Job: the rear pivot of a tilting lamp head. The head hangs in a U of sheet metal. One leg is driven by a servo, and the other turns on this bush at the servo's rear.

Datum: the end face of the servo's rear boss, on the tilt axis, measured outward. The boss is 10 mm across and has an M3 thread 7.5 mm deep. The hanger's leg is 1.9 mm of painted aluminium, from 0.6 to 2.5 mm, with an eye of 6.3 mm. An M3 x 10 cap screw with a 5.5 mm head holds the bush to the boss. The screw must tighten fully while the leg stays free to turn.

The head swings through 90 degrees, slowly. The pivot carries up to 29 N across the axis when the head is pushed in its middle, and about 110 N when it is pushed at its rear edge. It runs dry, indoors, with no servicing. Quantity: one a year.

To let the screw tighten without gripping the leg, the sleeve has to be longer than the leg's outer face is far. It is 3.1 mm long against 2.5 mm, so the leg has 0.6 mm of play on each side while bush and boss are clamped solid.

The sleeve is 6 mm across in the 6.3 mm eye. The pressure is at most 110 N / (6 x 1.9 mm) = 9.6 MPa, which phosphor bronze bears dry at slow swings.

A flange 9 mm across and 1 mm thick keeps the leg on, since it covers the eye's edge by 1.35 mm all round. The bore of 3.2 mm passes the M3 screw. Sleeve and flange take 4.1 mm of its length, so 5.9 mm goes into the boss, short of the thread's end.

It is turned from bar in one clamping, with a 0.15 mm bevel at the sleeve's end to lead it into the eye.

CAD program (CadQuery, mm):

```python
"""Pivot bush."""

import cadquery as cq

PIVOT_BUSH = dict(bore=3.2, sleeve=6, length=3.1, flange=9, flange_t=1)
BUSH_LEAD = 0.15


def turned(points):
    """A profile (radius, z) turned about the z axis."""
    return cq.Workplane("XZ").polyline(points).close().revolve(360, (0, 0, 0), (0, 1, 0))


def flanged_bush(bore, sleeve, length, flange, flange_t):
    return turned(
        [
            (bore / 2, 0),
            (sleeve / 2 - BUSH_LEAD, 0),
            (sleeve / 2, BUSH_LEAD),
            (sleeve / 2, length),
            (flange / 2, length),
            (flange / 2, length + flange_t),
            (bore / 2, length + flange_t),
        ]
    )


result = flanged_bush(**PIVOT_BUSH)
```
